People and a robot arm set down trays on either side of a vehicle's tower. This part is the visible set-down surface, and it hides the steel bracket that carries it.

Positions are from the tower's face, the bracket's centreline and the floor.

- Bracket: U-shaped, 305 mm wide outside, standing 332 mm out, from 903 to 953 mm above the floor.
- Bracket threads: M4 at 920 mm height, one in the middle of the end face, one in each side 14 mm from the tower.
- Surface: flat, no higher than 980 mm, for 100 N of goods.
- No part of the bracket may show from the side or the end.
- A flat plate will close the underside.
- Edges safe to the hand; white; indoor use.
- Quantity: 100 a year.

A tray turned upside down fits this brief: a flat top with flanges on three sides and the tower side left open, so that it slides over the bracket from outside.

It is laser-cut from 2 mm 5052-H32 and bent, which needs no tool at 100 a year. The outside is 333.4 × 310 mm. That leaves 0.5 mm between flange and bracket on each side for bending error and paint, and 0.6 mm at the tower.

The flanges are 70 mm deep, from 957 down to 887 mm. They cover the bracket with 16 mm to spare below it, leave room for the closing plate, and stiffen the edges of the thin top. At the corners the flanges meet with a 0.6 mm seam.

Three 4.5 mm holes line up with the bracket's threads, so the shelf comes off with three screws. The cut edges are brushed round before powder coating, for hands and because paint runs thin on a sharp edge.

The part in build123d (millimetres):

```python
"""Shelf. x runs outward from the tower's middle, 146 mm behind its face; y = 0 is the bracket's centreline and z = 0 the floor."""

from math import sqrt
from build123d import *

CLEAR = {2: 2.4, 3: 3.4, 4: 4.5, 5: 5.5, 6: 6.6, 8: 9}
DOWN = (Align.CENTER, Align.CENTER, Align.MAX)
X, Y, Z = Vector(1, 0, 0), Vector(0, 1, 0), Vector(0, 0, 1)
COVER_T = 2
COVER_R = 2
SEAM = 0.6
TOWER_X = 144
SHELF_X, SHELF_Y, SHELF_Z, SHELF_SCREW = 480, 155, (887, 957), (160, 920)
SHELF_PLAY = 0.5  # on each side of its bracket, for bends and paint


def facing(at, way):
    """A place whose z points along way."""
    return Plane(origin=at, z_dir=way).location


def drill(spots, d, depth, way=Z):
    """Holes from the spots into the piece; way points out of the face. Spots that are Locations bring their own way."""
    with Locations(*[p if isinstance(p, Location) else facing(p, way) for p in spots]):
        Cylinder(d / 2, depth, align=DOWN, mode=Mode.SUBTRACT)


def block(x, y, z, mode=Mode.ADD):
    """A box between two x, two y and two z."""
    with Locations((sum(x) / 2, sum(y) / 2, sum(z) / 2)):
        Box(abs(x[1] - x[0]), abs(y[1] - y[0]), abs(z[1] - z[0]), mode=mode)


def both(v):
    return (-v, v)


def flange(a, b, out, up, leg, t, r):
    """A square bend and its leg. It starts at the line a-b on the sheet's outer face, runs on along out and turns toward up; leg is measured outside."""
    a, b, big = Vector(a), Vector(b), r + t
    at = lambda u, v: a + out * u + up * v
    arc = lambda radius: Edge.make_three_point_arc(at(0, big - radius), at(radius / sqrt(2), big - radius / sqrt(2)), at(radius, big))
    lines = [(at(0, 0), at(0, t)), (at(r, big), at(r, leg)), (at(r, leg), at(big, leg)), (at(big, leg), at(big, big))]
    extrude(Face(Wire([arc(big), arc(r), *(Edge.make_line(*line) for line in lines)])), (b - a).length, dir=(b - a).normalized())


def shelf_screws(skin):
    """On the bracket's faces, or on the shelf's with skin = 0."""
    x, z = SHELF_SCREW
    return [facing((SHELF_X - skin, 0, z), X), *[facing((x, side * (SHELF_Y - skin - SHELF_PLAY * bool(skin)), z), Y * side) for side in both(1)]]


def pan(x, y, top, depth, open_side=False):
    """A sheet with its upper face at top and flanges turned down all round, their corners shut; with open_side, none at x[0]."""
    bend = COVER_T + COVER_R
    x0, x1, y0, y1 = x[0] + bend * (not open_side), x[1] - bend, y[0] + bend, y[1] - bend
    low = (top - depth, top - bend - 0.5)
    block((x0, x1), (y0, y1), (top - COVER_T, top))
    for at, edge, way in ((y0, y[0], -1), (y1, y[1], 1)):
        flange((x0, at, top), (x1, at, top), Y * way, -Z, depth, COVER_T, COVER_R)
        block(x, (edge, edge - way * COVER_T), low)
    for at, edge, way in ((x0, x[0], -1), (x1, x[1], 1))[open_side:]:
        flange((at, y0, top), (at, y1, top), X * way, -Z, depth, COVER_T, COVER_R)
        block((edge, edge - way * COVER_T), (y[0] + COVER_T + SEAM, y[1] - COVER_T - SEAM), low)


with BuildPart() as part:
    pan((TOWER_X + COVER_T + SEAM, SHELF_X), both(SHELF_Y), SHELF_Z[1], SHELF_Z[1] - SHELF_Z[0], open_side=True)
    drill(shelf_screws(0), CLEAR[4], COVER_T)

result = part.part
```
